An assembly station carries its 230 V and 24 V controls in a cabinet on its rear. Design the shell: back, sides and the two upright sides of the front rim. Separate flat plates close top and bottom, and two flat strips 25 mm wide, welded in between the uprights, complete the rim. Heights count from the lower edge, depths from the front rim.

- Room: 620 mm wide, 720 high, 260 deep.
- A component plate 530 × 620 mm goes in from the front onto four M6 standoffs, 500 × 590 mm apart, centred on the back. Its devices reach 140 mm from the back.
- The front rim carries a foam seal 8 mm wide, 6 mm in from the edge.
- On the station's left side, which is on the right as one faces the cabinet's door: two hinges, each on two M5 screws 28 mm apart, centred 110 and 590 mm up and 44.5 mm deep. Also, 100 mm deep: an isolator (22 mm thread) at 470 mm, an inlet (M32) at 330 mm and an M5 earth stud at 230 mm.
- The whole cabinet, about 35 kg, hangs by its back, on four lugs of 3 mm steel welded to it: two at the upper edge and two at the lower, 420 mm apart. 12 a year.

One blank can make back, both sides and the side rims, so the shell is cut on the laser and folded from 1.5 mm DC01, with four bends and no upright seams. It is powder coated after the end plates, rim strips and lugs are welded on.

At 600 mm wide and 700 mm high it leaves 33.5 mm beside the component plate and 40 mm above and below it for wires. At 230 mm deep it leaves 90 mm in front of the deepest device.

The rims turn in by 25 mm. That seats the seal, which ends 14 mm from the edge, and leaves 550 mm clear for the 530 mm plate to pass. Hands pass their free edges whenever the cabinet is wired, and the laser leaves these sharp, so both corners of each are broken by 0.4 mm before coating. The shell's upper and lower ends stay square for the end plates' welds.

Sheet this thin holds no useful thread. The back therefore has 8.7 mm holes for pressed-in standoffs, and the hinge places have 6.4 mm holes for clinch nuts. The isolator and inlet get 22.5 and 32.5 mm holes.

The part in FreeCAD (millimetres):

```python
"""Cabinet body.

x runs from the back's outer face to the front rim at 230, y from the station's right to its left, z up from the lower edge.
REAR and RIGHT are the station's: the cabinet's front faces the station's rear.
"""

import FreeCAD as App
import Part
from FreeCAD import Vector

UP = Vector(0, 0, 1)
REAR = Vector(1, 0, 0)
RIGHT = Vector(0, -1, 0)
CLINCH_HOLE = {5: 6.4, 6: 8.7}
EDGE_BREAK = 0.4  # at 45 degrees, on cut edges that a hand meets


def corners(dx, dy, x=0, y=0):
    return [(x + i * dx / 2, y + j * dy / 2) for i in (-1, 1) for j in (-1, 1)]


def drilled(d, points, depth, along):
    return [Part.makeCylinder(d / 2, depth, Vector(*p), along) for p in points]


PROFILE = 30
DOOR_GAP = 3
HINGE_REACH = (PROFILE + DOOR_GAP) / 2
HINGE_PITCH = 28
GASKET_T = 2
CONTROL_HOLE = 22.5
CABINET_W = 600
CABINET_H = 700
CABINET_T = 1.5
CABINET_DEEP = 230
CABINET_LIP = 25
CABINET_DOOR_DEEP = 30
CABINET_FULL = CABINET_DEEP + GASKET_T + CABINET_T
CABINET_HINGE_AT = CABINET_FULL - CABINET_DOOR_DEEP - DOOR_GAP / 2
CABINET_HINGE_Z, ISOLATOR_Z, INLET_Z, INLET_X = (110, 590), 470, 330, 130
EARTH_AT = (130, 230)
GLAND_D = 32
CHASSIS_BOLTS = corners(500, 590)
CABINET_BODY = dict(path=[(CABINET_DEEP, CABINET_W - CABINET_LIP), (CABINET_DEEP, CABINET_W), (0, CABINET_W), (0, 0), (CABINET_DEEP, 0),
                          (CABINET_DEEP, CABINET_LIP)],
                    thickness=CABINET_T, radius=CABINET_T, height=CABINET_H,
                    holes=drilled(CLINCH_HOLE[6], [(0, CABINET_W / 2 + y, CABINET_H / 2 + z) for y, z in CHASSIS_BOLTS], CABINET_T, REAR)
                    + drilled(CLINCH_HOLE[5], [(CABINET_HINGE_AT - HINGE_REACH, CABINET_W, z + s * HINGE_PITCH / 2) for z in CABINET_HINGE_Z
                                               for s in (-1, 1)], CABINET_T, RIGHT)
                    + drilled(CONTROL_HOLE, [(INLET_X, CABINET_W, ISOLATOR_Z)], CABINET_T, RIGHT)
                    + drilled(GLAND_D + 0.5, [(INLET_X, CABINET_W, INLET_Z)], CABINET_T, RIGHT)
                    + drilled(5, [(EARTH_AT[0], CABINET_W, EARTH_AT[1])], CABINET_T, RIGHT))


def upright_edges(shape, points, height):
    """The full-height edges that stand on the points."""
    middles = [p + UP * (height / 2) for p in points]
    return [e for e in shape.Edges if any(e.CenterOfMass.distanceToPoint(m) < 0.01 for m in middles)]


def folded(path, thickness, radius, height, holes):
    """A sheet whose outside follows the path, with a square bend to the left at each corner. The rims stay square for their weld."""
    outer = [Vector(x, y, 0) for x, y in path]
    normals = [UP.cross(b - a).normalize() * thickness for a, b in zip(outer, outer[1:])]
    inner = [outer[0] + normals[0], *[p + m + n for p, m, n in zip(outer[1:], normals, normals[1:])], outer[-1] + normals[-1]]
    section = Part.Face(Part.makePolygon(outer + inner[::-1] + outer[:1]))
    piece = section.extrude(UP * height)
    for bends, r in ((outer[1:-1], radius + thickness), (inner[1:-1], radius)):
        piece = piece.makeFillet(r, upright_edges(piece, bends, height))
    tips = upright_edges(piece, (outer[0], inner[0], outer[-1], inner[-1]), height)
    piece = piece.makeChamfer(EDGE_BREAK, tips)
    return piece.cut(holes)


result = folded(**CABINET_BODY)
Part.show(result)
```
